We need the part that holds the electronics behind a table's LCD, 600 a year.

Datum: the LCD's middle, x to the rear. Four M4 pillars support it at x ±286, y ±85. The LCD's back is 2 mm in front of that plane, and a 60 x 180 mm timing board cover on it, centred at x −200, stands 6 mm high. The table's bottom cover is 20 mm behind the plane. Leads up to 4 mm thick must cross your part's edges under it.

Boards, by middle and M3 hole pattern:
- computer, x 50, 95 x 139
- driver, x −85, 80 x 70
- touch controller, x 170, 32 x 82

Eight M4 posts for the service lid stand at y ±100, x −145, −15, 115 and 245. An M4 earth stud goes near the rear. A technician may push plugs home with 50 N; nothing may touch the LCD.

The span of 572 mm between pillars decides the shape. A flat 1.5 mm sheet, 230 mm wide, would bend 14 mm under the technician's 50 N, with only 2 mm to spare. Folding up a 14 mm flange along each side brings that below 0.6 mm, even if the weaker section at the window ran the whole length. The flanges end 6 mm short of the bottom cover, so the 4 mm leads can cross.

The material is galvanised DX51D, laser cut and folded, which needs no paint and gives the earth stud bare metal. The plate is 586 mm long, so 7 mm remains beyond each pillar hole's centre.

An 80 x 186 mm window lets the timing board cover stand through. Twelve 4.2 mm holes take pressed-in M3 standoffs for the three boards, and eight 7.1 mm holes take the lid's posts. The earth stud's 4 mm hole is at x 220, y 60.

The part in CadQuery (millimetres):

```python
"""Carrier."""

import cadquery as cq

WINDOW = (542, 950)
M4_HOLE = 4.5
M3_CLINCH = 4.2
POST_D = 7.1
LAP = 10
STUD_OUT = 5
STUD_PITCH = 170
PANEL = (WINDOW[0] + 2 * LAP, WINDOW[1] + 2 * LAP)
CARRIER_T = 1.5
CARRIER = (586, 230)
CARRIER_H = 14
TCON_AT = (-200, 0)
TCON_WINDOW, CARRIER_EARTH = (80, 186), (220, 60)
POST_PITCH = (130, 200)
POST_COUNT = 4
COMPUTER_AT = (50, 0)
COMPUTER_PATTERN = (95, 139)
DRIVER_AT = (-85, 0)
DRIVER_PATTERN = (80, 70)
TOUCH_AT = (170, 0)
TOUCH_PATTERN = (32, 82)


def corners(pattern, at=(0, 0)):
    return [(at[0] + i * pattern[0] / 2, at[1] + j * pattern[1] / 2) for i in (-1, 1) for j in (-1, 1)]


CARRIER_SCREWS = corners((PANEL[0] + 2 * STUD_OUT, STUD_PITCH))
UNIT_SCREWS = corners(COMPUTER_PATTERN, COMPUTER_AT) + corners(DRIVER_PATTERN, DRIVER_AT) + corners(TOUCH_PATTERN, TOUCH_AT)


def channel(length, width, height, t):
    """Sheet channel along X, with an inner bend radius of t."""
    inside = (
        cq.Workplane("XY", origin=(0, 0, t))
        .box(length, width - 2 * t, height - t, centered=(True, True, False))
        .edges("|X and <Z")
        .fillet(t)
    )
    return (
        cq.Workplane("XY")
        .box(length, width, height, centered=(True, True, False))
        .edges("|X and <Z")
        .fillet(2 * t)
        .cut(inside)
    )


carrier = channel(*CARRIER, CARRIER_H, CARRIER_T)

for d, points in {M4_HOLE: CARRIER_SCREWS, M3_CLINCH: UNIT_SCREWS, 4: [CARRIER_EARTH]}.items():
    carrier = carrier.cut(cq.Workplane("XY").pushPoints(points).circle(d / 2).extrude(CARRIER_T))

posts = (
    cq.Workplane("XY")
    .center(*COMPUTER_AT)
    .rarray(*POST_PITCH, POST_COUNT, 2)
    .circle(POST_D / 2)
    .extrude(CARRIER_T)
)
tcon_window = (
    cq.Workplane("XY")
    .center(*TCON_AT)
    .rect(*TCON_WINDOW)
    .extrude(CARRIER_T)
    .edges("|Z")
    .fillet(5)
)

result = carrier.cut(posts).cut(tcon_window)
```
